A backscatter detector slides in level under an electron lens and hovers 0.6 mm over the sample. This part is the long arm between the drive outside and the detector's blade in the vacuum. All positions are measured inward from the floor of the drive collar's socket.

- Collar: stainless steel, socket 10.05 mm wide and 3 mm deep. It is the arm's only support. The joint has vacuum on both sides.
- Blade: aluminium, with a boss from 309 to 315 mm and a 7 mm hole through it. A set screw in the boss holds it, and it must come off for replacement. Blade and diode weigh 10 g, and the diode's middle lies at 359 mm.
- A 1 mm signal lead runs from the blade to a feedthrough behind the collar, protected all the way.
- A bellows of 13 mm bore surrounds the arm and must slide along it over a 150 mm stroke.
- Sag at the blade: 0.2 mm at most.
- Vacuum 3e-6 mbar; 60 pieces a year.

Sag decides this part, since the arm is held at one end only and the detector has 0.6 mm under it. I use drawn 316 stainless tube, 10 mm outside and 4 mm inside, 315 mm long. Its own weight bends it by wL⁴/8EI = 0.0052 × 312⁴/(8 × 193,000 × 478) = 0.07 mm, and the blade adds about 0.01 mm. The diode sits 44 mm beyond the arm's end, where the slope adds 0.00034 × 44 = 0.015 mm. That makes about 0.09 mm in all, within the 0.2 mm.

The 10 mm outside fits the collar's socket, where it is welded in three short runs and polished. It leaves 1.5 mm all round inside the bellows, so the arm also guides the bellows as it folds. The weld has vacuum on both sides and only has to hold; the gaps between its runs let the socket pump out.

The socket alone does not hold the arm true: 0.05 mm of play over 3 mm of depth can lean it by 5 mm at the blade. So it is welded in a jig and then straightened, until its inner end lies within 0.1 mm of the collar's axis.

The 4 mm bore carries the signal lead from end to end, out of the bellows' way. It is open at the blade, so it pumps out with the chamber.

At the inner end a spigot is turned, 6.96 mm wide and 6 mm long. Its shoulder stops against the boss and fixes the detector's reach. The wall left there, 1.5 mm, backs the set screw, and the blade comes off without touching the weld.

The model, in build123d:

```python
"""Detector shaft, drawn back. z runs outward from the electron beam: the floor of the collar's socket is at z = 509, and the arm's inner end at z = 194."""

from build123d import *

ADD = Mode.ADD
FLOOR = Location()
SLIP = 0.04  # it comes off what is pushed into a bore
DETECTOR_STROKE = 150
DETECTOR_SLIDE_X = 520
DETECTOR_COLLAR_X = (DETECTOR_SLIDE_X - 14, DETECTOR_SLIDE_X - 4)
DETECTOR_SHAFT = (10, 4, 7)
BLADE_BOSS = (44, 50)


def outline(points, plane):
    """A sketch through points (u, v) or (u, v, corner radius)."""
    with BuildSketch(plane, mode=Mode.PRIVATE) as sketch:
        with BuildLine():
            Polyline(*(p[:2] for p in points), close=True)
        make_face()
        for u, v, r in (p for p in points if len(p) > 2 and p[2]):
            fillet(sketch.vertices().sort_by_distance((u, v, 0))[0], r)
    return sketch.sketch


def turned(points, mode=ADD, place=FLOOR):
    """A profile (radius, height), revolved about the z of place."""
    revolve(outline(points, Plane(place * Plane.XZ.location)), axis=Axis(place), mode=mode)


(low, step), high, (r, bore, spigot) = (DETECTOR_STROKE + x for x in BLADE_BOSS), DETECTOR_COLLAR_X[0] + 3, (d / 2 for d in DETECTOR_SHAFT)
with BuildPart() as shaft:
    turned([(bore, low), (spigot - SLIP / 2, low), (spigot - SLIP / 2, step), (r, step), (r, high), (bore, high)])

result = shaft.part
```
